Closes the back of an autonomous floor scrubber and presents its services. Datums: floor, centre line (plus is left), and the waste tank's rear face.

- Fixing, all M4: posts facing outward at ±265, 136 ahead, 290 up; ±248, 103 ahead, 529 up; ±235, 103 ahead, 706 up. Two more at ±112, 1 behind, 763 up.
- Dock contacts on the centre line at 673 and 718 up. Water port at +68, 442 up. Charging socket at +148, 284 up. Key switch at +187, 732 up. The last three need 22 mm holes.
- A 38 mm suction hose rises outside at −150 and turns in at 705 up. It must pull off by hand. Two open clips hold it, on M4 studs at 300 and 533 up, and a plate round its inlet takes an M4 screw at −190, 722 up.
- A lidar 24 ahead, scanning 492 to 510 up, needs 65 degrees of view each way.
- A pedal 128 wide folds up against it, to 266 up. Its pivot pin, 147 long, lies 26 behind, 200 up.
- A 32 mm drain elbow comes through the right side wall, 64 ahead, 452.5 up.
- A 40 mm loudspeaker sits inside at +119, 716 up. A slit rubber flap under the contacts covers an opening 110 wide, from 592 to 630 up.
- Splashes; 1,500 a year.

Nearly everything faces backward, so one ABS injection moulding pulled to the rear can form it. The wall is 3.5 mm.

The hose gets an open channel 59 mm wide, and 92 mm at its top, so it lifts out without removing the cover. The contacts, water port and socket each get a shallow recess for their own plate, and the pedal a recess 138 mm wide.

The lidar looks through a slot 200 × 22 mm. The slot's outer face is about 37 mm behind the lidar's axis, where 65 degrees needs 80 mm to each side.

The side walls reach forward to the posts. Flat pads inside run along the pull until they meet the wall, so no slides are needed. Holes across the pull, the countersunk side screws, are drilled afterwards. So are the holes for port, socket, key switch and contacts. The mould's sprue stands where the water port is drilled, so it leaves no mark.

CAD program (build123d, mm):

```python
"""Rear cover. x: left of the centre line, y: backward, z: up from the floor. The waste tank's rear face lies at y = 646."""

import functools
import math
from build123d import *

WALL = 3.5  # large covers
SIDES = (1, -1)  # left, right
TAIL_SEAM = [(488, 299), (537, 218)]
TRUNK = [(130, 273), (238, 272.5), (800, 232.5)]  # z, half width
BACK = [(200, 668), (780, 651)]  # z, y
REAR_EDGE = [(488, 299), (525, 335, 60), (525, 728, 30), (572, 755), (700, 793)]
REAR_FOOT = [(537, 152), (700, 199)]
CONTACT_BLOCK, PORT_PLATE, SOCKET_PLATE = (-94, 94, 569, 750, 12), (-108, 115, 403, 478, 12), (109, 179, 248, 317, 12)
REAR_SLOT = (-100, 100, 490, 512, 10.9)
STEP_RECESS = [(69, 100), (69, 272, 15), (44, 302, 15)]
CHANNEL = [(-121, 100), (-121, 741, 22), (-213, 741, 30), (-213, 672, 30), (-180, 645, 20), (-180, 100)]
CHANNEL_FLOOR = Plane((0, 640, 200), (1, 0, 0), (0, -1, -0.055))
HOSE_X, INLET_Z = -150, 705
KEY = (187, 732)
GRILLES = [(128, 716, 27, 27), (-217, 602, 19, 32)]  # x, z, half width, half height
GRILLE_PITCH = 6
BACK_SCREW = (112, 763)
INLET_SCREW = (-190, 722)
TANK_TAIL = 646
TRAY_HALF = 225
REAR_WALL_HALF = 215
INSERT_FLANGE = 1
REAR_SIDE_SCREWS = [(265, 510, 290, 269.5, TRAY_HALF), (248, 543, 529, 252, REAR_WALL_HALF), (235, 543, 706, 239.4, REAR_WALL_HALF)]
KEY_SEAT, STEP_FLOOR, PORT, SOCKET = 649, 655, (68, 442), (148, 284)
BARS = (673, 718)
BAR_SCREWS = [(s * 50, z) for z in BARS for s in SIDES]
POST_HOLE = 9
PORT_SCREWS, SOCKET_SCREWS = [(x, 440) for x in (-85, 20)], [(122, 262), (122, 304)]
HOSE_CLIP_Z, DRAIN_PORT = (300, 533), (582, 452.5)
CUT = Mode.SUBTRACT
X, Y, Z = Vector(1, 0, 0), Vector(0, 1, 0), Vector(0, 0, 1)
PLAN, SIDE, FRONT = Plane.XY, Plane.YZ, Plane.XZ  # sketches in (x, y), (y, z), (x, z)


def tan(angle):
    return math.tan(math.radians(angle))


def along(rows, at):
    """The value at a place, on the straight lines between (place, value) rows."""
    (a, u), (b, v) = next((pair for pair in zip(rows, rows[1:]) if at <= pair[1][0]), rows[-2:])
    return u + (v - u) * (at - a) / (b - a)


def both(half):
    """A symmetric outline from its right half."""
    return [*half, *((-p[0], *p[1:]) for p in reversed(half) if p[0])]


def rect(u0, u1, v0, v1, r=0):
    return [(u0, v0, r), (u1, v0, r), (u1, v1, r), (u0, v1, r)]


def inset(points, by):
    """The outline of corners (u, v, radius) moved inward, by one amount or by one for each side."""
    spots = [Vector(p[0], p[1]) for p in points]
    hand = math.copysign(1, sum(a.cross(b).Z for a, b in zip(spots, spots[1:] + spots[:1])))
    by = list(by) if isinstance(by, (list, tuple)) else [by] * len(points)
    moved = []
    for k, p in enumerate(points):
        a, b = (spots[k] - spots[k - 1]).normalized(), (spots[(k + 1) % len(spots)] - spots[k]).normalized()
        turn = a.cross(b).Z * hand
        shift = (b * by[k - 1] - a * by[k]) / turn if abs(turn) > 1e-3 else Z.cross(a) * hand * by[k]
        radius = max(p[2] - math.copysign(1, turn) * (by[k - 1] + by[k]) / 2, 0.4) if len(p) > 2 and p[2] else 0
        moved.append((p[0] + shift.X, p[1] + shift.Y, radius))
    return moved


def path(points, closed=True):
    """Lines through (point, radius) corners, each corner rounded by its radius."""
    corners = []
    for k, (p, r) in enumerate(points):
        if not r or not closed and k in (0, len(points) - 1):
            corners.append((p, None, p))
            continue
        a, b = (points[k - 1][0] - p).normalized(), (points[(k + 1) % len(points)][0] - p).normalized()
        half = math.acos(a.dot(b)) / 2
        corners.append((p + a * r / math.tan(half), p + (a + b).normalized() * (r / math.sin(half) - r), p + b * r / math.tan(half)))
    edges = []
    for k, (start, middle, end) in enumerate(corners):
        if middle is not None:
            edges.append(Edge.make_three_point_arc(start, middle, end))
        following = corners[(k + 1) % len(corners)][0]
        if (closed or k < len(corners) - 1) and (following - end).length > 1e-5:
            edges.append(Edge.make_line(end, following))
    return Wire(edges)


def outline(plane, points, at=0):
    """A closed sketch of corners (u, v) or (u, v, radius), on a plane moved by at."""
    return path([(plane.from_local_coords((p[0], p[1], at)), p[2] if len(p) > 2 else 0) for p in points])


def slab(plane, points, start, end, draft=0):
    """An outline extruded from start to end; with draft it narrows toward end."""
    if draft:
        return stack(plane, [(start, points), (end, inset(points, abs(end - start) * tan(draft)))])
    return Solid.extrude(Face(outline(plane, points, start)), plane.z_dir * (end - start))


def ruled(sections):
    """A straight loft whose flat sides are true planes."""
    flat = lambda f: Face(Wire.make_polygon([e @ 0 for e in f.outer_wire().order_edges()])) if f.geom_type != GeomType.PLANE and f.is_planar else f
    return Solid(Shell([flat(f) for f in Solid.make_loft(sections, True).faces()])).fix()


def stack(plane, levels, straight=True):
    """A loft through (height, outline) levels."""
    return (ruled if straight else Solid.make_loft)([outline(plane, points, at) for at, points in levels])


def block(x0, x1, y0, y1, z0, z1):
    return Solid.make_box(abs(x1 - x0), abs(y1 - y0), abs(z1 - z0), Plane((min(x0, x1), min(y0, y1), min(z0, z1))))


def rod(at, way, d, length, d_end=None):
    """A cylinder or a cone from a point along a direction."""
    plane = Plane(tuple(at), z_dir=tuple(way))
    return Solid.make_cone(d / 2, d_end / 2, length, plane) if d_end not in (None, d) else Solid.make_cylinder(d / 2, length, plane)


def turned(profile, plane=PLAN):
    """A profile of (radius, height) corners revolved about the plane's normal."""
    return plane.location * Solid.revolve(Face(outline(FRONT, profile)), 360, Axis.Z)


def flipped(shape, side=-1):
    return shape.mirror(Plane.YZ) if side < 0 else shape


def hole(plane, u, v, start, length, d):
    return rod(plane.from_local_coords((u, v, start)), plane.z_dir * math.copysign(1, length), d, abs(length))


def across(points, x0=-400, x1=400):
    return slab(SIDE, points, x0, x1)


def moved_by(points, dy, dz=0):
    return [(p[0] + dy, p[1] + dz, *p[2:]) for p in points]


def side_pads(screws, room, way):
    """Flats for the standoffs inside a cover, each run along the pull until it fades into the wall."""
    upright = lambda x, y, z: slab(PLAN, rect(x - 90 * tan(0.6), 300, y - 6.4, y + 8), z + 90, z - 7, 0.6)
    return [flipped(upright(x, y, z) if way == Z else block(x, 300, y - 5, y + 90, z - 5, z + 5), s) & room for x, y, z, *_ in screws for s in SIDES]


def side_seats(screws):
    """Where the heads of the screws across a cover's side walls lie, and the way out."""
    return [(Vector(s * seat, y, z), X * s) for x, y, z, seat, _ in screws for s in SIDES]


def sinks(seats, d=4, depth=9):
    """Clearance holes, countersunk 90 degrees."""
    r, head = d * 0.5625, d * 1.12
    return [turned([(0, -depth), (r, -depth), (r, r - head), (head, 0), (head, 9), (0, 9)], Plane(at, z_dir=way)) for at, way in seats]


def drilled(holes):
    return [rod(at, way, d, depth) for at, way, d, depth, *_ in holes]


REAR = Plane((0, 0, 0), (1, 0, 0), (0, -1, 0))  # sketches in (x, z); heights are -y


def back_y(z):
    return along(BACK, z)


def rear_dent(points, floor, d=0, draft=3):
    """A recess in the rear cover with its floor at y = floor."""
    return stack(REAR, [(-floor + d, inset(points, -d)), (-690, inset(points, -d - (690 - floor + d) * tan(draft)))])


def plate_floor(plate):
    return round(back_y(plate[3])) - 6


def channel(d):
    edge = moved_by(CHANNEL, 0, -CHANNEL_FLOOR.origin.Z)
    return stack(CHANNEL_FLOOR, [(d, inset(edge, 1 - d)), (-70, inset(edge, -d - 5))])


def channel_at(z, out=0, x=HOSE_X):
    """A point on the floor of the hose channel, or out from it."""
    return CHANNEL_FLOOR.from_local_coords((x, (z - CHANNEL_FLOOR.origin.Z) / CHANNEL_FLOOR.y_dir.Z, -out))


def inlet_seat(out, way=1):
    return [(channel_at(INLET_SCREW[1], out, INLET_SCREW[0]), CHANNEL_FLOOR.z_dir * -way)]


def trunk_plan(z, d):
    half = along(TRUNK, z)
    return inset(both([(half + 1.5, 470 - 2 * d), (half - 1.8, back_y(z), 102)]), d)


@functools.cache
def rear_body(d):
    body = stack(PLAN, [(z, trunk_plan(z, d)) for z in (TRUNK[0][0] - d, TRUNK[1][0], TRUNK[2][0] + d)])
    plates = [rear_dent(rect(*plate), plate_floor(plate), d) for plate in (CONTACT_BLOCK, PORT_PLATE, SOCKET_PLATE)]
    key = rod((KEY[0], KEY_SEAT - d, KEY[1]), -Y, 40 - 2 * d, 40, 45 - 2 * d)
    return (body + key).cut(*plates, rear_dent(both(STEP_RECESS), STEP_FLOOR, d), channel(d))


def rear_zone(by=0):
    """All that lies behind the rear cover's front and top edges."""
    (y0, z0), (y1, z1) = TAIL_SEAM
    return across([(y1 + by, 100), (y1 + by, z1), *((y + by, z - by * (z > 740), *r) for y, z, *r in REAR_EDGE), (760, REAR_EDGE[-1][1] - by), (760, 100)])


def under_rear(by=0):
    return across([*moved_by(REAR_FOOT, 0, by), (800, REAR_FOOT[1][1] + by), (800, 60), (REAR_FOOT[0][0] - 5, 60), (REAR_FOOT[0][0] - 5, REAR_FOOT[0][1] - 1.5 + by)])


def drain_notch(by=0):
    y, z = DRAIN_PORT
    return across(inset([(500, z - 28), (y + 27, z - 24, 22), (y + 27, z + 24, 22), (500, z + 28)], -by), -300, -200)


def grille_holes():
    steps = range(-6, 7)
    return [(x + i * GRILLE_PITCH, z + k * GRILLE_PITCH) for x, z, a, b in GRILLES for i in steps for k in steps if math.hypot(i * GRILLE_PITCH / a, k * GRILLE_PITCH / b) <= 1]


@functools.cache
def rear_moulding():
    with BuildPart() as p:
        add(rear_body(0) & rear_zone())
        add(rear_body(WALL), mode=CUT)
        add(side_pads(REAR_SIDE_SCREWS, rear_body(WALL / 2), Y) + [rod((s * BACK_SCREW[0], TANK_TAIL + INSERT_FLANGE, BACK_SCREW[1]), Y, 11, 2.5, 12) for s in SIDES])
        windows = [rect(*REAR_SLOT), rect(-76, 76, 100, 224), rect(-55, 55, 585, 630, 6)]
        add([under_rear(), drain_notch(), *(slab(REAR, w, -600, -700) for w in windows), *(hole(REAR, x, z, -600, -100, 3) for x, z in grille_holes())], mode=CUT)
    return p.part


def rear_holes():
    floors = [(CONTACT_BLOCK, [*((*at, 4.5) for at in BAR_SCREWS), *((0, z, POST_HOLE) for z in BARS)]), (PORT_PLATE, [(*PORT, 22.5), *((*at, 3.4) for at in PORT_SCREWS)]), (SOCKET_PLATE, [(*SOCKET, 22.5), *((*at, 3.4) for at in SOCKET_SCREWS)])]
    return [*((Vector(x, plate_floor(plate), z), -Y, d, 12) for plate, spots in floors for x, z, d in spots), (Vector(KEY[0], KEY_SEAT, KEY[1]), -Y, 22.5, 14),
            (channel_at(INLET_Z) + Y * 2, -Y, 39, 20), *((channel_at(z), CHANNEL_FLOOR.z_dir, 4.5, 8) for z in HOSE_CLIP_Z), (*inlet_seat(0, -1)[0], 4.5, 8)]


def back_sinks():
    return [(Vector(s * BACK_SCREW[0], back_y(BACK_SCREW[1]) - 0.3, BACK_SCREW[1]), Y) for s in SIDES]


with BuildPart() as p:
    add(rear_moulding())
    add(drilled(rear_holes()) + sinks(side_seats(REAR_SIDE_SCREWS) + back_sinks()), mode=CUT)

result = p.part
```
